- Fixed half of a door hinge on an oven cabinet. Two hinges, 408 mm apart, carry a door of about 22 kg.
- The pin is 8 mm and upright, 9 mm outside the cabinet's side wall.
- A bar behind the wall has four M6 threads, 23 and 45 mm behind the pin and 26 mm above and below the hinge's middle.
- The door's half has a knuckle 16 mm across and 32 mm high at that middle, with a 1.5 mm washer above and below.
- The door opens 180°. There the two halves must meet flat as its stop.
- The pin must be adjustable by 1 mm forward and back, to set the door's glass parallel to its gasket.
- Load: the door's centre is 346 mm from the pin, so each hinge bears 216 × 346 / 408 = 183 N sideways, and one may bear all 216 N of weight.
- Handled and wiped; 1,000 a year.

The halves can only close flat on each other if the pin's axis lies in the plane of the leaf's outer face. That fixes the leaf at 9 mm thick. 

Nothing may stand out of that face, so the screw heads lie in pockets 6.2 mm deep, with 2.8 mm of metal under them. Holes and pockets are slots, 2 mm longer than wide, which gives the 1 mm of adjustment each way.

The leaf is 76 mm high and reaches 55 mm behind the pin. Two knuckles, about 20 mm high each, hold the pin above and below the door's knuckle. The gap between them is 35.2 mm: 32 mm, two washers and 0.2 mm of play. Strength isn't critical: 183 N on a 76 × 9 mm section gives only a few MPa.

It is milled from flat stainless 304 bar, and both knuckles are reamed in one pass so that the pin runs true. Stainless needs no paint, which would wear off where the halves meet.

CAD program (FreeCAD, mm):

```python
"""Cabinet leaf."""

import math

import FreeCAD as App
import Part
from FreeCAD import Vector

SEAM = 0.2
LEAF_SCREWS = (22, 52)
LEAF_T, LEAF_H, LEAF_L, KNUCKLE_R, KNUCKLE_H, THRUST_T, HINGE_PIN_D = 9, 76, 55, 8, 32, 1.5, 8
LEAF_REACH = 34
LEAF_SINK, LEAF_SINK_D, LEAF_SLOT, LEAF_NOTCH = 6.2, 11, 2, KNUCKLE_R + 0.5
CABINET_NOTCHES = [(-KNUCKLE_H / 2 - THRUST_T, KNUCKLE_H / 2 + THRUST_T + SEAM)]
CLEAR = {3: 3.4, 4: 4.5, 5: 5.5, 6: 6.6, 8: 9}
LEAD_IN = 0.3


def block(xs, ys, zs):
    """A box between two values on each axis."""
    return Part.makeBox(*[b - a for a, b in (xs, ys, zs)], Vector(xs[0], ys[0], zs[0]))


def grid(width, height, centre=(0, 0)):
    """The four corners of a rectangle."""
    return [(centre[0] + a * width / 2, centre[1] + b * height / 2) for b in (-1, 1) for a in (-1, 1)]


def chamfered_bore(diameter, low, high):
    """A bore on the z axis, with a lead-in at each end."""
    r = diameter / 2
    bore = Part.makeCylinder(r, high - low - 2 * LEAD_IN, Vector(0, 0, low + LEAD_IN))
    return bore.multiFuse([
        Part.makeCone(r + LEAD_IN, r, LEAD_IN, Vector(0, 0, low)),
        Part.makeCone(r, r + LEAD_IN, LEAD_IN, Vector(0, 0, high - LEAD_IN)),
    ])


def slotted_hole(y, z, width, slot, depth):
    """A slot along y, cut from x = 0 to depth."""
    r, s = width / 2, slot / 2
    a, b = Vector(0, y - s, z - r), Vector(0, y + s, z - r)
    c, d = Vector(0, y + s, z + r), Vector(0, y - s, z + r)
    wire = Part.Wire([
        Part.LineSegment(a, b).toShape(),
        Part.Arc(b, Vector(0, y + s + r, z), c).toShape(),
        Part.LineSegment(c, d).toShape(),
        Part.Arc(d, Vector(0, y - s - r, z), a).toShape(),
    ])
    return Part.Face(wire).extrude(Vector(depth, 0, 0))


def leaf(way, slot, notches):
    """A hinge leaf about its pin; it lies on a wall at x = LEAF_T and reaches toward way * y."""
    def point(x, y):
        return Vector(x, way * y, -LEAF_H / 2)

    radius = 3
    bulge = radius * (1 - math.sqrt(0.5))
    k = KNUCKLE_R * math.sqrt(0.5)
    section = Part.Wire([
        Part.LineSegment(point(KNUCKLE_R, 0), point(LEAF_T, 0)).toShape(),
        Part.LineSegment(point(LEAF_T, 0), point(LEAF_T, LEAF_L)).toShape(),
        Part.LineSegment(point(LEAF_T, LEAF_L), point(radius, LEAF_L)).toShape(),
        Part.Arc(point(radius, LEAF_L), point(bulge, LEAF_L - bulge), point(0, LEAF_L - radius)).toShape(),
        Part.LineSegment(point(0, LEAF_L - radius), point(0, KNUCKLE_R)).toShape(),
        Part.Arc(point(0, KNUCKLE_R), point(-k, -k), point(KNUCKLE_R, 0)).toShape(),
    ])
    shape = Part.Face(section).extrude(Vector(0, 0, LEAF_H))
    for span in notches:
        shape = shape.cut(block((-LEAF_T, LEAF_T), (-LEAF_NOTCH, LEAF_NOTCH), span))
    for width, depth in ((CLEAR[6], LEAF_T), (LEAF_SINK_D, LEAF_SINK)):
        for y, z in grid(*LEAF_SCREWS, (way * LEAF_REACH, 0)):
            shape = shape.cut(slotted_hole(y, z, width, slot, depth))
    return shape


part = leaf(1, LEAF_SLOT, CABINET_NOTCHES)
part = part.cut(chamfered_bore(HINGE_PIN_D, -LEAF_H / 2, LEAF_H / 2))

result = part
Part.show(result)
```
